An inductive sensor, M12 with a 4 mm range, counts the corners that a pallet-wrapping cart takes, and this part is what it sees. The sensor looks down from the fixed deck, 230 mm from the steering axis and 21° behind square left of it, and its face is 12 mm above the steel turntable that carries this part. It must switch when the steering reaches 24° to the right and stay on to full lock at 50°, where a soft stop can give another 3°. Fitters may shift the sensor by 5° either way round the axis. There is no load and no contact; 300 are needed yearly, for dry warehouses.

The sensor already looks at steel, so the target has to be a step in height. A 10 mm thick arc leaves a 2 mm gap, well inside the 4 mm range. Beside the arc the turntable is 12 mm away, three times the range, so the signal is clear.

Its length follows from the angles. From 24° to lock is 26°, the sensor's adjustment adds 5° and the soft stop 3°. I make it 36°, which leaves 2° over. If the arc ended short of the lock, the signal would drop at full lock and one corner would count twice.

The band is 30 mm wide on a mean radius of 230 mm. It covers the 12 mm sensor with 9 mm to spare on each side, so its distance from the axis is not critical.

S235 is magnetic and welds to the turntable. The part is a flat laser cutting with no machining.

The model, in build123d:

```python
"""Corner cam. With the sensor in its middle setting it lies under it from CORNER_STEER; the start moves with the sensor, by CORNER_SET either way, and full lock is covered at every setting.
The origin is on the steering axis, at the turntable's top; steered straight ahead, +x is the cart's left and +y its rear."""

from build123d import *

STEER_RIGHT = 50
CAM_R, CAM_W, CAM_T, CORNER_AT, CORNER_STEER, CORNER_SET = 230, 30, 10, 21, 24, 5  # the corner sensor switches from 24 degrees to the right, and is set 5 either way

with BuildPart() as cam:
    with BuildSketch(Plane.XZ.rotated((0, 0, CORNER_AT + CORNER_STEER))):
        with Locations((CAM_R, 0)):
            Rectangle(CAM_W, CAM_T, align=(Align.CENTER, Align.MIN))
    revolve(axis=Axis.Z, revolution_arc=STEER_RIGHT - CORNER_STEER + 2 * CORNER_SET)

result = cam.part
```
